- Holds one motor and one rotor shaft of a toy quadcopter at the right distance for their gears. Four a craft, 200,000 a year.
- Datum, mm: rotor axis, ground z 0.
- Motor: steel can 7.0 x 20, parallel to the rotor axis at x −10.5, shaft down, front face at z 29.3.
- Rotor shaft: 1.95 mm, in two flanged bronze bushes, 4 outside and 3 long, their flanges seated at z 29.4 and z 48.5.
- Lower shell: deck at z 33, with openings of 6.2 round the rotor axis and 9.0 round the motor.
- Upper shell: 2.2 mm pillars press down at (−3.6, ±6), z 34. A 10 mm hole on the rotor axis, with its top at z 46.5, must steady the upper end.
- Loads: 0.83 N between the gears, 0.48 N lift.
- The motor may run 50 K warmer than at assembly.

Gears of module 0.3 forgive little error in centre distance, so motor and bushes sit in one moulding. Acetal keeps its size in damp air and stays springy under a press fit.

A 1 mm plate fills the space between deck and pillars. On it stand a 6 mm tower for the bushes and a socket for the motor. The tower's bore is 3.92 mm at both ends, 0.08 mm tight on the bushes. It narrows in the middle, where the mould's two pins meet.

The motor's seat is 6.91 mm. It grips all round for 3.6 mm, and above that by three ribs, which keeps the pressing force down. Warming by 50 K loosens it by 7 × 98×10⁻⁶ × 50 = 0.034 mm of the 0.09 mm, so it still holds.

Four fins reach within 0.15 mm of the 10 mm hole and steady the tower against the propeller on every side. A rib ties tower and socket together.

The fin toward the motor, at 180°, rises out of the rib. With only the other three, the tower's top could move 0.8 mm that way before the side fins touched the hole.

CAD program (build123d, mm):

```python
"""Motor carrier."""

import math
from functools import cache
from build123d import *

WALL = 1.0
DRAFT, FINE_DRAFT = 1.0, 0.7
GAP = 0.1                       # between neighbouring mouldings
POD_TOP = 46.5
POD_DECK = 33                   # the carrier stands on it, the gears run under it
MODULE, PINION_TEETH, GEAR_TEETH = 0.3, 10, 60
CENTRES = MODULE * (PINION_TEETH + GEAR_TEETH) / 2
CARRIER_PILLARS = [(-3.6, 6), (-3.6, -6)]
MOTOR = 7
MOTOR_FACE = 29.3
SOCKET_TOP, SEAT, SOCKET_WALL, MOTOR_PRESS = 38.5, 3.6, 0.8, 0.09
TOWER, TOWER_FOOT, TOWER_TOP, TOWER_HOLE = 6, 29.4, 48.5, 10
BUSH = 4
BUSH_LENGTH = 3
FLANGE_THICK = 0.6
BUSH_PRESS = 0.08


def tan(degrees):
    return math.tan(math.radians(degrees))


def inset(points, depths):
    """An anticlockwise polygon with each side moved inward by its own depth."""
    sides = []
    for a, b, depth in zip(points, points[1:] + points[:1], depths):
        n = Vector(a[1] - b[1], b[0] - a[0]).normalized()
        sides.append((n.X, n.Y, n.X * a[0] + n.Y * a[1] + depth))
    return [((c * e - f * b) / (a * e - d * b), (a * f - d * c) / (a * e - d * b)) for (a, b, c), (d, e, f) in zip(sides[-1:] + sides, sides)]


def outline(corners, radii=None, depth=0.0):
    """A closed wire through the corners, each rounded by its radius less the depth."""
    corners, spans = [Vector(c) for c in corners], []
    for a, b, c, r in zip(corners[-1:] + corners, corners, corners[1:] + corners[:1], radii or [0] * len(corners)):
        u, v = (a - b).normalized(), (c - b).normalized()
        half, r = math.radians(u.get_angle(v)) / 2, r and max(r - depth, 0.3)
        spans.append((b + u * (r / math.tan(half)), b + (u + v).normalized() * (r / math.sin(half) - r), b + v * (r / math.tan(half))) if r else (b,))
    edges = []
    for span, after in zip(spans, spans[1:] + spans[:1]):
        edges += [Edge.make_three_point_arc(*span)] if len(span) > 1 else []
        edges.append(Edge.make_line(span[-1], after[0]))
    return Wire(edges)


def post(at, d, z0, z1, draft=DRAFT):
    """A round post or pin, d across at z0 and tapering toward z1."""
    plane, length = Plane((*tuple(at)[:2], z0), z_dir=(0, 0, z1 - z0)), abs(z1 - z0)
    return Solid.make_cone(d / 2, d / 2 - length * tan(draft), length, plane) if draft else Solid.make_cylinder(d / 2, length, plane)


def pad(points, z0, z1, draft=DRAFT, radius=0.0):
    """An anticlockwise outline at z0, tapering toward z1."""
    lean = abs(z1 - z0) * tan(draft)
    return Solid.make_loft([outline([(*p, z) for p in inset(points, [d] * len(points))], [radius] * len(points), d) for z, d in ((z0, 0), (z1, lean))], True)


def rib(x, y, z0, z1, draft=DRAFT, radius=0.0):
    (x0, x1), (y0, y1) = sorted(x), sorted(y)
    return pad([(x0, y0), (x1, y0), (x1, y1), (x0, y1)], z0, z1, draft, radius)


def turned(profile, radii=None, depth=0.0):
    """A solid of revolution about z from (r, z) corners."""
    return Solid.revolve(Face(outline([(r, 0, z) for r, z in profile], radii, depth)), 360, Axis.Z)


def across(profile, x, radii=None):
    """A (y, z) profile drawn out between two values of x."""
    return Solid.extrude(Face(outline([(x[0], y, z) for y, z in profile], radii)), (x[1] - x[0], 0, 0))


MOTOR_AT = (-CENTRES, 0)


@cache
def make_motor_carrier():
    # The shaft's tower and the motor's socket on one plate, which the shells clamp
    top, socket = POD_DECK + WALL, MOTOR + 2 * SOCKET_WALL + 0.2
    with BuildPart() as carrier:
        with BuildSketch(Plane.XY.offset(POD_DECK)):
            (x, y), _ = CARRIER_PILLARS
            add(Face(outline([(5.5, -3.4), (5.5, 3.4), (x + 1.6, y + 2), (x - 2.6, y + 2), (x - 2.6, 4), (-CENTRES, 3), (-CENTRES, -3), (x - 2.6, -4), (x - 2.6, -y - 2), (x + 1.6, -y - 2)],
                             [2, 2, 2, 2, 0.5, 0, 0, 0.5, 2, 2])))
        extrude(amount=WALL)
        add([post((0, 0), TOWER, top, TOWER_TOP, FINE_DRAFT), post((0, 0), TOWER, top, TOWER_FOOT, FINE_DRAFT)])
        add([post(MOTOR_AT, socket, top, SOCKET_TOP, FINE_DRAFT), post(MOTOR_AT, socket, top, MOTOR_FACE - SOCKET_WALL, FINE_DRAFT)])
        add(rib((-CENTRES + MOTOR / 2, -2), (-0.45, 0.45), top - 0.5, SOCKET_TOP, FINE_DRAFT))
        # Four fins steady the tower in the upper shell's hole; the one toward the motor rises out of the rib
        tip = TOWER_HOLE / 2 - 1.5 * GAP
        fin = Solid.make_loft([outline([(2, -t, z), (r, -t, z), (r, t, z), (2, t, z)])
                               for z, r, t in ((top - 0.5, tip + 0.2, 0.52), (POD_TOP - 0.5, tip, 0.36), (POD_TOP, tip - 0.6, 0.35))], True)
        add([Rot(0, 0, a) * fin for a in (-90, 0, 90, 180)])
        # The motor's seat grips all round over its last length, and by three ribs above it
        r, low = (MOTOR - MOTOR_PRESS) / 2, MOTOR_FACE - SOCKET_WALL
        seat = turned([(0, low), (2.2, low), (2.2, MOTOR_FACE), (r, MOTOR_FACE), (r, MOTOR_FACE + SEAT), (r + 0.16, MOTOR_FACE + SEAT + 0.3), (r + 0.23, SOCKET_TOP), (0, SOCKET_TOP)])
        grip = Rot(0, 0, -90) * across([(r, MOTOR_FACE + SEAT - 0.2), (r + 0.4, MOTOR_FACE + SEAT - 0.2), (r + 0.4, SOCKET_TOP), (r + 0.3, SOCKET_TOP), (r, SOCKET_TOP - 0.8)], (-0.35, 0.35))
        add([Pos(*MOTOR_AT) * seat, tower_bore()], mode=Mode.SUBTRACT)
        add([Pos(*MOTOR_AT) * Rot(0, 0, a) * grip for a in (0, 120, 240)])
    return carrier.part


def tower_bore():
    seat, middle = BUSH_LENGTH - FLANGE_THICK + 0.2, (TOWER_FOOT + TOWER_TOP) / 2
    bore = (BUSH - BUSH_PRESS) / 2
    half = [(bore + 0.2, 0), (bore, 0.3), (bore, seat), (bore - 0.1, seat + 0.2)]
    return turned([(0, TOWER_FOOT), *((r, TOWER_FOOT + z) for r, z in half), (bore - 0.25, middle), *((r, TOWER_TOP - z) for r, z in reversed(half)), (0, TOWER_TOP)])


result = make_motor_carrier()
```
